A drone's left outer wing slides on and off two fixed spars, and this part forms the wing's root. Measure from the joint plane, the main spar's axis and the chord plane. A 14 mm carbon sleeve, bonded into the wing, takes the main spar at 0. The 10 mm rear spar sticks out 59 mm at 120 aft. A 20 x 9 mm electrical plug, 10 mm long, sits at 70 aft. The fixed side has a slot 26.8 mm wide, centred 33 aft, from 0.1 below to 6.5 above the chord plane and 63 mm deep; its roof has an M4 screw at 51 inboard, 29 aft, and an M3 at 8 inboard, 37 aft. Lift, up to 70 N, acts near the main spar, so the rear spar takes twist and the screws keep the wing on. Crews fit it in the field, in dew; 200 a year.

The spars carry the lift, so this part locates, locks and passes twist to the rear spar. Powder-printed PA12 puts all of that in one piece without tooling.

A 12 mm thick root plate ties the holes together; pockets from the wing side leave a 2 mm face. The main hole is 14.2 mm, a glue fit on the sleeve. The rear socket is 62 mm long, to cover the whole 59 mm of spar, and its 10.4 mm bore is loose enough that the two spars don't fight each other.

The tongue, 58 x 26 x 6 mm, enters the slot, and both screws pull it up against the roof. They turn in heat-set inserts, because threads in nylon would wear with repeated fitting. The M4 insert's hole is 5.6 mm, as the usual insert needs; 5 mm would be 0.6 mm too tight. The tongue lies from 0.3 to 6.3 mm above the chord plane, which leaves 0.2 mm of play under the roof: the spars set its height, so with its top level with the roof, one printed 0.2 mm high would jam. The screws then draw it up. Its inner end is chamfered to find the slot, and a window between the screws saves weight. The rear bore is countersunk to guide its spar in.

The part in CadQuery (millimetres):

```python
"""Left root rib. x runs outboard from the joint plane, y aft with the main spar's axis at 30, z up from the chord plane.

JOINT_X and LOCK_SCREWS give x from the aircraft's middle.
"""

import cadquery as cq

PLAY = 0.2  # the least clearance of printed and cut pieces
SHELL = 1.2  # wall of the printed pieces
JOINT_X = 341
MAIN_Y = 30
REAR_Y = 150
REAR_D = 10
SLEEVE_D = 14
PLUG_Y = 100
LOCK_SCREWS = [(290, 59), (333, 67)]
WING_PLUG = (10, 20, 9)
HEAD_Y = (18, 162)
HEAD_Z = (-15.5, 8.5)
TONGUE_L, TONGUE_Y, TONGUE_Z = 58, (50, 76), (0.3, 6.3)  # slides in with PLAY under the slot's roof
RIB_T, RIB_BOTTOM, RIB_SOCKET_L = 12, -9, 62


def block(xs, ys, zs):
    size = [v[1] - v[0] for v in (xs, ys, zs)]
    return cq.Workplane("XY").box(*size, centered=False).translate((xs[0], ys[0], zs[0]))


def around(middle, size):
    return middle - size / 2, middle + size / 2


def make_left_root_rib():
    """Root of the outer wing: sleeve eye, rear spar socket, plug and locking tongue."""
    tongue = (
        block((-TONGUE_L, 0), TONGUE_Y, TONGUE_Z)
        .edges("|Z and <X").chamfer(2)
        .faces("<X").edges("|Y").chamfer(0.8)
    )
    window_x = sum(x for x, y in LOCK_SCREWS) / 2 - JOINT_X
    window = block(around(window_x, 28), around(sum(TONGUE_Y) / 2, 17), TONGUE_Z).edges("|Z").fillet(3)
    rib = tongue.cut(window).union(block((0, RIB_T), HEAD_Y, (RIB_BOTTOM, HEAD_Z[1])))
    for ys in ((MAIN_Y + 10, PLUG_Y - 12), (PLUG_Y + 12, REAR_Y - 8)):
        rib = rib.cut(block((2, RIB_T), ys, (RIB_BOTTOM + SHELL, HEAD_Z[1] - SHELL)))
    socket = (
        cq.Workplane("YZ", origin=(0, REAR_Y, 0))
        .circle(REAR_D / 2 + PLAY + SHELL)
        .extrude(RIB_SOCKET_L)
    )
    rib = rib.union(socket)
    rib = rib.cut(block((0, RIB_T), around(PLUG_Y, WING_PLUG[1] + PLAY), around(0, WING_PLUG[2] + PLAY)))
    for y, d in ((MAIN_Y, SLEEVE_D + PLAY), (REAR_Y, REAR_D + 2 * PLAY)):
        rib = rib.copyWorkplane(cq.Workplane("ZY")).pushPoints([(0, y)]).cskHole(d, d + 0.8, 82)
    for (x, y), d in zip(LOCK_SCREWS, (5.6, 4)):  # heat-set inserts M4 and M3
        rib = rib.cut(
            cq.Workplane("XY", origin=(x - JOINT_X, y, TONGUE_Z[0]))
            .circle(d / 2)
            .extrude(TONGUE_Z[1] - TONGUE_Z[0])
        )
    return rib


result = make_left_root_rib()
```
